Background: a jib arm swings by hand on a fixed vertical spindle. Under it sits a fixed disc, on which the arm's parking brake presses and which carries the stop that limits the swing.

All positions are from the spindle's axis.
- The disc is clamped between two flanges of 250 mm diameter by twelve M16 bolts on a 205 mm circle, the first at 15 degrees. The jib's moment of 2.1 kN m passes through this joint.
- The spindle's head, 107.9 mm in diameter, passes through the middle.
- The brake's pad, 30 mm across, presses down with 750 N at a radius of 160 mm, anywhere round the disc but at the stop.
- A stop post of 35 mm round steel stands at a radius of 165 mm, at 86 degrees. It wears a buffer sleeve 64 mm across, which must rest on the disc.
- Indoor use; 120 a year.

The sleeve sets the size. It reaches 165 + 32 = 197 mm from the axis, so a 400 mm disc just carries it, and the brake's track, from 145 to 175 mm, lies well inside.

The flanges support the disc out to 125 mm, which leaves the brake 35 mm of overhang. Taking a strip 100 mm wide and 10 mm thick, bending is 750 x 35 / 1,667 = 16 N/mm2. Ten millimetres also gives the post a deep seat: it goes right through a 35.2 mm hole and is welded in, so a blow on the stop isn't left to a weld on the surface.

I laser-cut the disc from S355 plate. Rolled plate is even enough in thickness to be clamped between the flanges without facing. The middle hole is 109 mm, clear of the spindle's head, and the bolt holes are 17.5 mm, so that the disc locates nothing and only has to be squeezed.

The model, in FreeCAD:

```python
"""Shoulder disc."""

import math
import FreeCAD as App
import Part
from FreeCAD import Vector

CLEAR = {4: 4.5, 5: 5.5, 6: 6.6, 8: 9, 10: 11, 12: 13.5, 16: 17.5}


def polar(radius, degrees):
    return radius * math.cos(math.radians(degrees)), radius * math.sin(math.radians(degrees))


def ring_of(circle, count, start=0):
    return [polar(circle / 2, start + 360 * k / count) for k in range(count)]


SHOULDER_BOLTS = ring_of(205, 12, 15)
SPINDLE_HEAD = 108
DISC_D, DISC_T = 400, 10
SLEW_RADIUS = 165
SLEW_STOP_AT = 86
SLEW_POST_D = 35


def drilled(piece, places, d, thickness):
    holes = [Part.makeCylinder(d / 2, thickness + 2, Vector(x, y, -1)) for x, y in places]
    return piece.cut(holes)


def disc(d, thickness, *hole_sets):
    piece = Part.makeCylinder(d / 2, thickness)
    for hole, places in hole_sets:
        piece = drilled(piece, places, hole, thickness)
    return piece


CENTRE = [(0, 0)]
SLEW_STOP = [polar(SLEW_RADIUS, SLEW_STOP_AT)]

result = disc(DISC_D, DISC_T, (SPINDLE_HEAD + 1, CENTRE), (CLEAR[16], SHOULDER_BOLTS), (SLEW_POST_D + 0.2, SLEW_STOP))
Part.show(result)
```
